A drive shaft on a tracked chassis is held at both ends by a bolt into its centre. At one end the bolt clamps the shaft into a gearbox's hollow output; at the other it holds the sprocket's hub on the shaft. One washer has to serve both places.

- Both sleeves have a 42 mm bore, with up to 1 mm of chamfer, and are about 60 mm outside.
- The shaft's end lies 2 mm inside the sleeve, so the washer spans the open bore.
- Bolt: M16 × 35, head 24 mm across flats, tightened to 75 kN. The thread in the shaft is 30 mm deep.
- The washer must stay flat, or the bolt loses its tension.
- Open to mud and rain.
- 200 a year.

This is a small plate in bending: the bolt's head pushes in the middle, and the sleeve holds it at about 22 mm radius. Cut across its diameter, half the load, 37.5 kN, acts on a lever of some 7.3 mm, which gives 274 N m.

With a 17 mm hole and 62 mm outside, a 12 mm thickness has a modulus of 1,080 mm³ and a stress of about 254 MPa. At 10 mm it would be 365 MPa, above the 355 MPa yield of S355, and the washer would dish.

The 62 mm outside covers the ends of both sleeves. At 12 mm thick, the bolt still has 21 mm of thread in the shaft.

It is a plain ring without a step, so it fits either way round at both ends. It is laser-cut from plate and tumbled to take off the burrs. It is fitted bare, and painted over once the bolt is tight: paint between the clamped faces would creep, and so short a bolt would lose much of its tension.

CAD program (CadQuery, mm):

```python
"""End washer."""

import cadquery as cq

PLATE = 12
WASHER_D = 62
WASHER_T = PLATE
END_BOLT = 16

bore = END_BOLT + 1
outside = WASHER_D
length = WASHER_T

result = cq.Workplane("XY").circle(outside / 2).circle(bore / 2).extrude(length)
```
